Task: a right-hand propeller for a ducted, reversible underwater thruster. Take z 0 at the rotor's tail face, with z toward the tail.

The propeller slips over the rotor, which is 36.4 mm across and runs forward to z −19.5. It is driven by two M3 threads at 10 mm radius, and two 4 mm cooling vents lie square to them. A fixed hub, 41 mm across, ends at z −20.5. A fixed tail body, 40 mm across, starts at z 3; it is hollow and open toward the propeller, 35 mm across, which leaves room for the screws' heads. The duct's throat is 78 mm across at z −13.5 and 78.3 at z −2.5. Four fixed arms come as near as z −14.5 at the tips.

The motor gives 0.3 N m at 4,200 rpm, and we hope for about 24 N of thrust. Sea water, with sand and weed. 900 a year of this hand.

Twisted blades at this volume mean moulding, and polycarbonate is tough enough for grit and weed.

The diameter is 76 mm, which leaves 1 mm to the throat. For 24 N, the jet through the 3,200 mm² between hub and tips must leave at √(24 / (1,025 × 0.0032)) = 2.7 m/s. A 66 mm pitch at 70 turns a second advances 4.6 m/s, which leaves room for slip.

There are three blades. They widen outward to nearly 23 mm and thin from about 2.8 mm at the hub to 1.5 mm at the tip. Both faces bulge alike and both edges are 0.9 mm thick, since the thruster runs either way. At 8 N a blade, the root sees about 7 MPa.

The 41 mm hub continues the line of the fixed bodies, with 1 mm gaps. Its wall is about 2 mm, and its bore opens from 36.6 to 37.1 mm as draft. The 2 mm floor has two screw holes and two vents.

CAD program (FreeCAD, mm):

```python
"""Right-hand propeller. Here the rotor's tail face lies at z -1.5, so each z is 1.5 less than in the brief."""

import math
import FreeCAD as App
import Part
from FreeCAD import Vector

CLEAR = {2: 2.4, 2.5: 2.9, 3: 3.4, 4: 4.5, 5: 5.5}  # clearance holes
HUB_R = 20.5
SHAFT_TO = -1.5
STATOR_FROM = -21
FLUX_OD = 36.1
COAT_ROOM = 0.15
PROP_SCREW_X = 10
PROP_D, PROP_PITCH, BLADES, BLADE_Z, PROP_TO = 76, 66, 3, -9, 0.5
BLADE_ROWS = [(14, 15, 3), (22, 17, 2.8), (30, 20, 2.2), (39, 23, 1.5)]  # radius, chord, thickness
BLADE_EDGE = 0.9
ORIGIN, Z_AXIS = Vector(0, 0, 0), Vector(0, 0, 1)


def blade_plane(r, hand):
    """At radius r: x runs along the blade's chord."""
    slope = math.atan2(PROP_PITCH, 2 * math.pi * r)
    x_dir = Vector(0, math.cos(slope), hand * math.sin(slope))
    z_dir = Vector(1, 0, 0)
    return App.Placement(Vector(r, 0, BLADE_Z), App.Rotation(x_dir, z_dir.cross(x_dir), z_dir, "ZXY"))


ROTOR_RIM_D = FLUX_OD + 2 * COAT_ROOM
ROTOR_VENT = 4
hand = 1

sections = []
for r, chord, thickness in BLADE_ROWS:
    plane = blade_plane(r, hand)
    a, b, c, d, e, f = [
        plane.multVec(Vector(x, y, 0))
        for x, y in (
            (-chord / 2, BLADE_EDGE / 2),
            (0, thickness / 2),
            (chord / 2, BLADE_EDGE / 2),
            (chord / 2, -BLADE_EDGE / 2),
            (0, -thickness / 2),
            (-chord / 2, -BLADE_EDGE / 2),
        )
    ]
    sections.append(Part.Wire([
        Part.Arc(a, b, c).toShape(),
        Part.LineSegment(c, d).toShape(),
        Part.Arc(d, e, f).toShape(),
        Part.LineSegment(f, a).toShape(),
    ]))
blade = Part.makeLoft(sections, True, False)
tip = Part.makeCylinder(PROP_D / 2, 60, Vector(0, 0, -30))
tip.rotate(ORIGIN, Z_AXIS, 180)  # keeps the seam off the blade
blade = blade.common(tip)

outline = Part.makePolygon([
    Vector(0, 0, STATOR_FROM),
    Vector(HUB_R - 0.2, 0, STATOR_FROM),
    Vector(HUB_R, 0, BLADE_Z),
    Vector(HUB_R - 0.2, 0, PROP_TO),
    Vector(0, 0, PROP_TO),
    Vector(0, 0, STATOR_FROM),
])
propeller = Part.Face(outline).revolve(ORIGIN, Z_AXIS, 360)
propeller = propeller.fuse([
    blade.rotated(ORIGIN, Z_AXIS, 180 / BLADES + i * 360 / BLADES) for i in range(BLADES)
]).removeSplitter()

# slides over the rotor
propeller = propeller.cut(Part.makeCone(
    ROTOR_RIM_D / 2 + 0.35, ROTOR_RIM_D / 2 + 0.1, SHAFT_TO - STATOR_FROM, Vector(0, 0, STATOR_FROM)
))

holes = []
for s in (1, -1):
    holes.append(Part.makeCylinder(CLEAR[3] / 2, 10, Vector(s * PROP_SCREW_X, 0, -5)))
    holes.append(Part.makeCylinder(ROTOR_VENT / 2, 10, Vector(0, s * PROP_SCREW_X, -5)))  # cooling vents
propeller = propeller.cut(holes)

result = propeller
Part.show(result)
```
